This is the lid of a wheeled robot's body and also its load platform. Zero is the middle of its top; x runs to the rear.

- Body: 732 x 432 mm outside. Stops and a foam seal carry the lid at its edge, and foam-topped cross members at x ±114 to ±134.
- Screws: twelve M6. Ten at y ±197, x 0, ±175 and ±350; two at y 0, x ±350.
- Connector cup below: reached through an 80 x 100 opening at (-236, 47); four M4 screws at ±36, ±63 from there.
- Aerial: M6, at (-245, -55).
- Plates on the body's sides stand 8 out, from 26 below the top.
- Tyres run beyond y ±242.
- Load: 490 N, over at least 450 x 340; 200 N of lashing pull at four of the screws.
- Rain; bare hands. 120 a year.

Between the side screws the span is 394 mm. With 490 N spread over 450 x 340 mm, 3 mm sheet sees about 40 MPa and would sag about 6 mm; the cross members catch it before that. So 3 mm 5052-H32 is strong enough, and a thicker plate would only add weight.

The lid is laser-cut, with skirts folded down on all four sides. They stiffen the edge and shed rain past the seal. At 740 x 440 outside, they clear the body by 1 mm all round and the tyres by 22. They hang 21 mm below the top, 5 short of the side plates.

The side skirts stop 0.4 mm short of the end skirts, so the corners need no welding. Above the skirts, where the bends end, a notch 7 mm square stays open at each corner; it lies just outside the seal. Screw holes are 7.5 mm, which lets twelve M6 screws find nuts set in a welded body. The opening's corners have a radius of 7.

Bare hands meet the laser-cut edges on the skirts and in the opening. Left as cut, they could slice a finger, so they are broken by 0.3 mm on both faces of the sheet. The blank is brushed for this before it is folded, which breaks the short edges at the corner notches too; the model leaves those sharp, so the drawing must ask for the same 0.3 mm there before the lid is made.

The model, in build123d:

```python
"""Deck. The lid, with four skirts turned down; its top is z = 0."""

import math
from build123d import *

SHEET, BEND = 3.04, 3.8
ROUND = SHEET + BEND
DECK_L = 740
DECK_W = 440
SKIRT = 21
SKIRT_GAP = 0.4  # at each corner, between two skirts
EDGE_BREAK = 0.3  # on the cut edges that a hand meets; the drawing must ask for it at the corner notches too
OPENING_AT, OPENING_L, OPENING_W, OPENING_R = (-236, 47), 80, 100, 7
DECK_SCREW_X, DECK_SCREW_Y, DECK_HOLE = (-350, -175, 0, 175, 350), 197, 7.5
AERIAL_AT = (-245, -55)
AERIAL_HOLE = 6.5
SIDE_SCREWS = [(x, side * DECK_SCREW_Y) for side in (-1, 1) for x in DECK_SCREW_X]
END_SCREWS = [(DECK_SCREW_X[0], 0), (DECK_SCREW_X[-1], 0)]
DECK_SCREWS = SIDE_SCREWS + END_SCREWS
EAR_HOLE = 4.5
CUP_SCREWS = [(a * 36, b * 63) for a in (-1, 1) for b in (-1, 1)]


def blend(before, corner, after, radius):
    """Start, middle and end of the arc that rounds a corner."""
    a, b = (before - corner).normalized(), (after - corner).normalized()
    half = math.acos(a.dot(b)) / 2
    reach = radius / math.tan(half)
    return corner + a * reach, corner + (a + b).normalized() * (radius / math.sin(half) - radius), corner + b * reach


def blends(corners):
    """For each corner of a closed outline: its point, or the three points of its arc."""
    at = [Vector(*c[:2]) for c in corners]
    return [blend(at[k - 1], at[k], at[(k + 1) % len(at)], c[2]) if c[2:] and c[2] > 0 else (at[k],) for k, c in enumerate(corners)]


def outline(corners):
    """The face inside a closed outline."""
    turns, edges = blends(corners), []
    for before, turn in zip(turns[-1:] + turns, turns):
        if (turn[0] - before[-1]).length > 1e-6:
            edges.append(Edge.make_line(before[-1], turn[0]))
        if len(turn) == 3:
            edges.append(Edge.make_three_point_arc(*turn))
    return Face(Wire(edges))


def beside(corners, distance, closed=False):
    """The line that runs a distance to the right of this one."""
    at, moved = [Vector(*c[:2]) for c in corners], []
    for k, c in enumerate(corners):
        a = (at[k] - at[k - 1] if k or closed else at[1] - at[0]).normalized()
        b = (at[(k + 1) % len(at)] - at[k]).normalized() if k + 1 < len(at) or closed else a
        p = at[k] + Vector(a.Y + b.Y, -a.X - b.X) * (distance / (1 + a.dot(b)))
        moved.append((p.X, p.Y, *(r + math.copysign(1, a.cross(b).Z) * distance for r in c[2:])))
    return moved


def band(corners, thickness):
    """The section of a sheet that lies to the right of a line."""
    return outline(corners + beside(corners, thickness)[::-1])


def mirrored(half):
    """A line that is symmetric about x = 0, from its first half."""
    return half + [(-c[0], *c[1:]) for c in half[::-1]]


DECK_HOLES = [*((x, y, DECK_HOLE) for x, y in DECK_SCREWS), *((OPENING_AT[0] + x, OPENING_AT[1] + y, EAR_HOLE) for x, y in CUP_SCREWS), (*AERIAL_AT, AERIAL_HOLE)]
SIDE_SKIRT_L = DECK_L - 2 * SHEET - 2 * SKIRT_GAP

with BuildPart() as deck:
    for plane, span, length, skirt_length in ((Plane.YZ, DECK_W, DECK_L, SIDE_SKIRT_L), (Plane.XZ, DECK_L, DECK_W, DECK_W)):
        with BuildSketch(plane):
            add(band(mirrored([(-span / 2, -SKIRT), (-span / 2, 0, ROUND)]), SHEET))
        extrude(amount=length / 2 - ROUND, both=True)
        with BuildSketch(plane):
            with Locations(*((side * (span - SHEET) / 2, -SKIRT) for side in (-1, 1))):
                Rectangle(SHEET, SKIRT - ROUND, align=(Align.CENTER, Align.MIN))
        extrude(amount=skirt_length / 2, both=True)
    with BuildSketch():
        with Locations(OPENING_AT):
            RectangleRounded(OPENING_L, OPENING_W, OPENING_R)
        for x, y, d in DECK_HOLES:
            with Locations((x, y)):
                Circle(d / 2)
    extrude(amount=-SHEET, mode=Mode.SUBTRACT)
    # The skirts' lower edges and upright ends, and the opening's rim above and below
    skirt_edges = [e for e in deck.edges() if e.center().Z < -SKIRT / 2]
    opening_edges = [
        e for e in deck.edges()
        if abs(e.center().X - OPENING_AT[0]) < OPENING_L / 2 + 1 and abs(e.center().Y - OPENING_AT[1]) < OPENING_W / 2 + 1 and abs(e.center().Z + SHEET / 2) > 1]
    chamfer(skirt_edges + opening_edges, EDGE_BREAK)

result = deck.part
```
